Design the back cover of a hollow robot joint. It protects the electronics, brings in two cables and steadies the rear of a slow central tube. Measure rearward from its joint face, and angles clockwise seen from the front.

- The plate in front has a pilot 95.94 mm across, 3 mm long. Six M3 threads lie beyond it, 4 mm ahead of the joint, on a 104 mm circle, every 60° from 0°; a 3 mm dowel at 90° stands 2.5 mm past the joint.
- The tube is 35 mm across and ends at 20 mm. Its 35 × 44 × 5 mm bearing sits from 13.7 to 18.7 mm.
- An encoder hub, 66 mm across, turns between 7.7 and 9.9 mm.
- Connectors at about 40 mm radius reach 13.4 mm, and their leads need room above.
- Two M12 × 1.5 glands, 14 mm across flats, go in radially at 17.5° to each side of 0°, 10.5 mm back.

Outside limit: 110 mm diameter, apart from the glands. Dust and splashes, IP54, rough handling. We build 800 a year.

The cover is a bearing support as well as a lid, so it is turned from 6061 with the pilot and the 44.02 mm bearing seat in one chucking. The 0.02 mm leaves a film for bonding the ring.

Leads get a ring-shaped channel, 70.5 to 95.6 mm in diameter, sunk to 17.5 mm. That clears the connectors by 4 mm and leaves a 2.5 mm back. The channel's 1.5 mm inner wall keeps loose cores off the turning hub. It starts at 6.8 mm, 0.9 mm ahead of the hub; a wall from 8.5 mm would leave the front 0.8 mm of the hub's rim bare. That leaves a gap of 0.7 mm to the encoder board, whose back is at 6.1 mm, and the thinnest core is 0.8 mm. I ask the board's designer to keep parts off its back under the wall, from 67 to 71 mm in diameter.

The outer wall is 7.2 mm. It holds the M3 screws and gives each gland about 6 mm of thread. Glands seal on a flat face, so I mill two flats 1 mm deep, open to the back for the cutter.

Screw heads sit in notches 3 mm deep, flush with the back, where a knock can't catch them. A step at the joint takes a 1 mm O-ring.

The part in OpenSCAD (millimetres):

```openscad
/*
Rear cover.

The part has z = 0 at its joint face, and z points to the rear. Names that end in _Y are measured from the robot joint's
output face, at its front, which lies 80.5 ahead of the cover's joint face.
*/

$fn = 96;
RIM_FN = 360;
eps = 0.01;

SLIP = 0.02;  // added to the bearing seat's diameter, for the film of adhesive
EDGE = 0.3;
LEAD = 0.5;
PITCH_12 = 1.5;
CLEAR_3 = 3.4;
RIM_D = 110;
COVER_Y = 80.5;
BACK_Y = 100.5;
TIE_R = 52;
REAR_SCREWS = [TIE_R, 6, 0];  // radius, count, first angle
HEAD_ROOM_D = 6;
NOTCH_DEPTH = 3;
REAR_DOWEL = [TIE_R, 1, 90];
DOWEL_L = 16;
DOWEL_ROOM = 0.3;
DOWEL_FREE_D = 3.1;
REAR_DOWEL_Y = 67;
GLAND_ANGLE = 17.5;
GLAND_Y = 91;
FLAT_R = 54;
FLAT_Y = 82.5;
GLAND_THREAD = 12;
GLAND_STUD = 6;
PILOT_D = 96;
O_WIDTH = 1.3;
O_DEPTH = 0.75;
TUBE_BEARING = [35, 44, 5];  // 6707; its contact seals close the back
TUBE_BEARING_Y = 94.2;
CHANNEL_D = 95.6;
FLOOR_Y = 98;
COVER_BORE_D = 36;
COVER_RELIEF_D = 41;
COVER_RELIEF = 0.5;
GUARD_BORE_D = 67.5;
GUARD_D = 70.5;
COVER_GUARD_Y = 87.3;  // the wall covers the hub's whole rim, and stands 0.7 off the encoder board, less than the thinnest core

// The [radius, z] point of a corner.
function point(corner) = [corner[0] / 2, corner[1] - COVER_Y];

function step(from, to, length) = from + (to - from) * length / norm(to - from);

// The points of a half section whose corners are [diameter, station] or [diameter, station, chamfer].
function chamfered(corners) = let (n = len(corners)) [
    for (i = [0 : n - 1])
        let (
            corner = corners[i],
            p = point(corner),
            before = point(corners[(i + n - 1) % n]),
            after = point(corners[(i + 1) % n])
        )
        each (len(corner) > 2 ? [step(p, before, corner[2]), step(p, after, corner[2])] : [p])
];

// Places around the axis.
module on_circle(pattern, z = 0) {
    for (k = [0 : pattern[1] - 1])
        rotate([0, 0, pattern[2] + k * 360 / pattern[1]])
            translate([pattern[0], 0, z])
                children();
}

// A hole that goes in toward the rear, with a chamfered mouth.
module chamfered_hole(d, mouth, depth) {
    translate([0, 0, -eps]) {
        cylinder(d = d, h = depth + eps);
        cylinder(r1 = d / 2 + mouth + eps, r2 = d / 2, h = mouth + eps);
    }
}

// A seat for a screw's head that is open to the rim.
module scallop() {
    translate([0, 0, -NOTCH_DEPTH])
        linear_extrude(NOTCH_DEPTH + eps)
            hull()
                for (x = [0, HEAD_ROOM_D])
                    translate([x, 0])
                        circle(d = HEAD_ROOM_D);
}

module groove(floor_d, rim_d, depth) {
    translate([0, 0, -eps])
        linear_extrude(depth + eps)
            difference() {
                circle(d = rim_d, $fn = RIM_FN);
                circle(d = floor_d, $fn = RIM_FN);
            }
}

TUBE_BEARING_END_Y = TUBE_BEARING_Y + TUBE_BEARING[2];
SEAT_D = TUBE_BEARING[1] + SLIP;
COVER = [
    [RIM_D, COVER_Y, EDGE],
    [RIM_D, BACK_Y, EDGE],
    [COVER_BORE_D, BACK_Y, EDGE],
    [COVER_BORE_D, TUBE_BEARING_END_Y + COVER_RELIEF],
    [COVER_RELIEF_D, TUBE_BEARING_END_Y + COVER_RELIEF],
    [COVER_RELIEF_D, TUBE_BEARING_END_Y],
    [SEAT_D, TUBE_BEARING_END_Y],
    [SEAT_D, TUBE_BEARING_Y, LEAD],
    [GUARD_BORE_D, TUBE_BEARING_Y],
    [GUARD_BORE_D, COVER_GUARD_Y, EDGE],
    [PILOT_D, COVER_GUARD_Y],
    // the step for an O-ring
    [PILOT_D, COVER_Y + O_DEPTH, EDGE],
    [PILOT_D + 2 * O_WIDTH, COVER_Y + O_DEPTH],
    [PILOT_D + 2 * O_WIDTH, COVER_Y]
];
COVER_DOWEL_DEPTH = REAR_DOWEL_Y + DOWEL_L - COVER_Y + DOWEL_ROOM;
GLAND_ANGLES = [-GLAND_ANGLE, GLAND_ANGLE];  // power, signals

module cover() {
    difference() {
        rotate_extrude($fn = RIM_FN)
            polygon(chamfered(COVER));

        // the leads' channel
        translate([0, 0, COVER_GUARD_Y - COVER_Y])
            groove(GUARD_D, CHANNEL_D, FLOOR_Y - COVER_GUARD_Y);

        on_circle(REAR_SCREWS, -eps)
            cylinder(d = CLEAR_3, h = BACK_Y - COVER_Y + 2 * eps);
        on_circle(REAR_SCREWS, BACK_Y - COVER_Y)
            scallop();

        on_circle(REAR_DOWEL)
            chamfered_hole(DOWEL_FREE_D, LEAD, COVER_DOWEL_DEPTH);

        for (a = GLAND_ANGLES)
            rotate([0, 0, a]) {
                // the gland's flat
                translate([FLAT_R, -RIM_D / 8, FLAT_Y - COVER_Y])
                    cube([RIM_D / 2 - FLAT_R + 1, RIM_D / 4, BACK_Y - FLAT_Y + eps]);
                // the gland's thread
                translate([FLAT_R + eps, 0, GLAND_Y - COVER_Y])
                    rotate([0, -90, 0])
                        cylinder(d = GLAND_THREAD, h = GLAND_STUD + PITCH_12 + eps);
            }
    }
}

cover();
```
